A gripper's two hinge pins are a light press fit in its housing and must never creep out. One plate on the front and one on the back shall keep them in. Positions run from the midpoint between the pins.

- Pins: 4 mm in diameter, at 10.5 mm left and right. Their ends lie 2 mm below the housing's face.
- Fixing: one M2.5 countersunk screw, 1 mm below the midpoint, with a head 4.7 mm wide and 1.5 mm high.
- Nothing may stand above the housing's face.
- The housing gets a recess to suit the plate's outline, at most 1.6 mm deep, as a cylinder lies behind.
- The plate must not turn on its screw, and comes off for service.
- Oily workshop air, up to 50 °C.
- Quantity: 1,600 a year.

The pins press on the plate only if they creep, so thin sheet is enough. I use 1.5 mm 5052-H32 aluminium, laser cut and anodised. It fills the recess flush and leaves 0.5 mm over each pin end.

The outline is a triangle, 25.2 x 14.7 mm, with 2.1 mm corner radii. The two upper corners are centred on the pins and cover each 2 mm pin radius with 0.1 mm to spare. The third points down. In a recess of the same shape the plate can't turn, so one screw will do.

A 1.5 mm head in 1.5 mm sheet would cut a knife edge at the back. I open the hole to 3.5 mm under a 5.5 mm countersink, which leaves a 0.5 mm land and still seats the head flush. The outer rim is rounded by 0.2 mm.

The part in CadQuery (millimetres):

```python
"""Cover."""

import cadquery as cq

MOUTH = 0.2
PIVOT_X = 10.5
COVER_R = 2.1
COVER_T = 1.5
COVER_CORNERS = [(-PIVOT_X, 0), (0, -PIVOT_X), (PIVOT_X, 0)]
SCREW_DROP = 1
SCREW_D = 2.5
SCREW_HEAD_H, COVER_HOLE_D = 1.5, 3.5  # the wide hole leaves a land under the countersink
COVER_SINK_D = SCREW_D + 2 * SCREW_HEAD_H  # takes an ISO 7721 countersunk head flush


cover = (
    cq.Workplane("XY")
    .polyline(COVER_CORNERS)
    .close()
    .offset2D(COVER_R)
    .extrude(COVER_T)
    .faces(">Z")
    .edges()
    .fillet(MOUTH)
    .faces(">Z")
    .workplane(origin=(0, -SCREW_DROP, COVER_T))
    .cskHole(COVER_HOLE_D, COVER_SINK_D, 90)
)

result = cover
```
